- Front cover of a compartment with a live DC breaker. The operator must see in and reach the toggle, but touch nothing live. It comes off only with a tool.
- Datum: middle of the four fixing points.
- It lies on two metal flanges, with M6 threads at x = ±120 mm, y = ±78 mm. The flanges' outer edges are at x = ±136.5 mm.
- The breaker's nose, 50 x 64 mm with corners of radius 3 mm, is centred at x = 0, y = -22 mm and stands 4 mm ahead of the flanges. The toggle projects from it.
- A rail crosses in front, from y = 98.5 mm up to the roof. Its lower edge is 16 mm ahead of the flanges.
- The roof is at y = 168.5 mm. A separate cover protects the lower terminals, from y = -70 mm down to -132 mm.
- Live studs end 31 mm behind the flanges.
- Indoors, up to 40 C, with a chance of arcing behind it. 1,000 a year.

The cover must be clear, tough and slow to burn, so it is flame-retardant polycarbonate. A flat plate does the whole job. At 1,000 a year it is routed from 3 mm sheet and needs no mould.

It is 262 mm wide, inside the flanges' outer edges, and 270 mm high. The height is not centred on the screws: it runs from -110 mm, 40 mm past the lower cover's top edge, to 160 mm, 8.5 mm below the roof. Its top lies behind the rail, so once unscrewed it is swung out 10° at the bottom, clear of the toggle, and slid down.

The window is 53 x 67 mm, which leaves 1.5 mm round the breaker's nose. The fixing holes are 8 mm for M6, so the plate can shift 1 mm and still not touch the nose. The nose stands 1 mm proud of the plate and fills the window, so only the toggle is within reach.

The outer corners have a radius of 6 mm and the window's 4 mm, which a cutter leaves easily.

CAD program (CadQuery, mm):

```python
"""Touch guard."""

import cadquery as cq

BOTH = (-1, 1)
PANEL_HOLE = 8  # for M6, with play for the flanges' tolerance
PLATE_Z = 1800
BREAKER_Z = 1778
NOSE_W = 50
NOSE_H = 64
CHEEK_X = 135
CHEEK_Z = 1828
CHEEK_H = 264
CHEEK_SCREW = 15
CHEEK_SCREW_RISE = 78
GUARD_W, GUARD_H, GUARD_T, GUARD_TOP, GUARD_R = 262, 270, 3, CHEEK_Z + CHEEK_H / 2 - PLATE_Z, 6
GUARD_WINDOW = (NOSE_W + 3, NOSE_H + 3, 4)
GUARD_HOLES = [(sx * (CHEEK_X - CHEEK_SCREW), sy * CHEEK_SCREW_RISE) for sx in BOTH for sy in BOTH]

window_w, window_h, window_r = GUARD_WINDOW

window = (
    cq.Workplane("XY")
    .center(0, BREAKER_Z - PLATE_Z)
    .rect(window_w, window_h)
    .extrude(GUARD_T)
    .edges("|Z")
    .fillet(window_r)
)

guard = (
    cq.Workplane("XY")
    .center(0, GUARD_TOP - GUARD_H / 2)
    .rect(GUARD_W, GUARD_H)
    .extrude(GUARD_T)
    .edges("|Z")
    .fillet(GUARD_R)
    .cut(window)
)

holes = cq.Workplane("XY").pushPoints(GUARD_HOLES).circle(PANEL_HOLE / 2).extrude(GUARD_T)

result = guard.cut(holes)
```
